A fan draws damp air out of a parts washer's chamber through the back wall. I want a baffle in front of that outlet, inside the chamber. It has to hold a 20 mm thick foam pad that catches mist, keep the spray gun's jet off the pad as far as it can, and let the caught liquid run back into the chamber.

Datum is the middle of the outlet, on the wall's inner face. The outlet has 61 holes of 5 mm within a circle of 69 mm. Around it, on a 71.5 mm square, four nuts 8 mm across stand 2 mm out of the wall. Two M4 studs, 25 mm long, stand 41 mm to the left and right. The pad will be cut to fit your part.

The roof is 79 mm above the datum, and a cable gland limits you to 60 mm on the left. The pad is washed monthly. The cleaner is warm and water based. Annual quantity: 3,000.

A shallow tray, open to the wall, holds the pad and shields it on all four sides. It is 100 mm square, so its inside of 98 mm spans the fan's nuts, which reach 79.4 mm across. Its depth of 21 mm leaves exactly 20 mm for the pad.

The face repeats the wall's 61 holes of 5 mm. Their area is 61 x 19.6 = 1,200 mm², the same as the wall's, so the baffle is no narrower for the air than the outlet. The sheet between the holes takes most of the jet.

A notch in the lower side, 60 mm wide and 3 mm deep, lies against the wall. Caught liquid runs down the wall and out there.

Two 4.5 mm holes fit the studs, and with two nuts off the tray comes away for washing the pad. It is 1 mm DC01, cut by laser, folded, and powder coated against the wet.

The part in build123d (millimetres):

```python
"""Vent baffle. It stands before the fan's holes in the back wall, and has the same holes in its face. What passes them is caught
by the mist pad, and runs back down the wall through the slot at its foot. Origin: the middle of its face; z points to the wall."""

import math
from build123d import *

SKIN = 1.0  # thickness of the sheet
CORNER_GAP = 0.2  # a flange stops so far short of a corner
CLEAR = {3: 3.4, 4: 4.5, 5: 5.5, 6: 6.6, 8: 9, 10: 11, 12: 13.5}  # holes for screws
VENT_D, VENT_RINGS = 5, ((8, 6), (16, 12), (24, 18), (32, 24))  # radius and number of holes
BAFFLE, BAFFLE_PAD, BAFFLE_STUDS, BAFFLE_DRAIN = 100, 20, 82, (60, 3)  # side, thickness of its pad, studs apart, slot at its foot
DOWN = (Align.CENTER, Align.CENTER, Align.MAX)
X, Y, Z = Vector(1, 0, 0), Vector(0, 1, 0), Vector(0, 0, 1)
SIDES = (-1, 1)


def sin(degrees):
    return math.sin(math.radians(degrees))


def cos(degrees):
    return math.cos(math.radians(degrees))


def tan(degrees):
    return math.tan(math.radians(degrees))


def oblong(x0, y0, x1, y1):
    return [(x0, y0), (x1, y0), (x1, y1), (x0, y1)]


def plate(face, outline, t, radius=0, mode=Mode.ADD):
    """A flat of thickness t on a plane, with rounded corners if a radius is given."""
    with BuildSketch(face) as flat:
        with BuildLine():
            Polyline(*outline, close=True)
        make_face()
        if radius:
            fillet(flat.vertices(), radius)
    extrude(flat.sketch, amount=t, dir=face.z_dir, mode=mode)


def fold(face, a, b, t, angle=90):
    """A bend on the edge a to b of a flat; it runs on to the left, and up for a positive angle. Gives the plane of the next flat."""
    start, end = face.from_local_coords(a), face.from_local_coords(b)
    along = (end - start).normalized()
    hinge = Axis(start + face.z_dir * (2 * t if angle > 0 else -t), along if angle > 0 else -along)
    with BuildSketch(Plane(start, along, along.cross(face.z_dir))) as edge:
        Rectangle((end - start).length, t, align=Align.MIN)
    revolve(edge.sketch, hinge, abs(angle))
    turn = Axis((0, 0, 0), hinge.direction)
    return Plane(hinge.position + (start - hinge.position).rotate(turn, abs(angle)), along, face.z_dir.rotate(turn, abs(angle)))


def flange(face, a, b, t, depth, mitres=(0, 0), angle=90):
    """A square flange, depth high outside, its ends cut back by the mitre angles. Gives its plane."""
    side, length, flat = fold(face, a, b, t, angle), math.dist(a, b), depth - 2 * t
    plate(side, [(0, 0), (length, 0), (length - flat * tan(mitres[1]), flat), (flat * tan(mitres[0]), flat)], t)
    return side


def pan(length, width, depth, t):
    """A tray on z = 0 with four sides folded up. Gives the planes of the sides at -y, +x, +y and -x."""
    x, y, g = length / 2 - 2 * t, width / 2 - 2 * t, CORNER_GAP
    plate(Plane.XY, oblong(-x, -y, x, y), t)
    edges = (((x - g, -y), (g - x, -y)), ((x, y - g), (x, g - y)), ((g - x, y), (x - g, y)), ((-x, g - y), (-x, y - g)))
    return [flange(Plane.XY, a, b, t, depth) for a, b in edges]


def at(point, z_dir=Z, x_dir=None):
    """A place: its origin, and where its own z and x point."""
    return Plane(point, x_dir or (Y if abs(Vector(z_dir).X) > 0.9 else X), z_dir).location


def holes(points, d, along=Z, length=12):
    """Holes through a wall, each centred on its point."""
    with Locations(*[at(p, along) for p in points]):
        Cylinder(d / 2, length, mode=Mode.SUBTRACT)


def vent_holes(x, y):
    return [(x, y)] + [(x + r * cos(360 * k / n), y + r * sin(360 * k / n)) for r, n in VENT_RINGS for k in range(n)]


width, deep = BAFFLE_DRAIN
with BuildPart() as baffle:
    pan(BAFFLE, BAFFLE, BAFFLE_PAD + SKIN, SKIN)
    holes(vent_holes(0, 0), VENT_D)
    holes([(s * BAFFLE_STUDS / 2, 0) for s in SIDES], CLEAR[4])
    with Locations((0, -BAFFLE / 2, BAFFLE_PAD + SKIN)):
        Box(width, 4 * SKIN, deep, align=DOWN, mode=Mode.SUBTRACT)

result = baffle.part
```
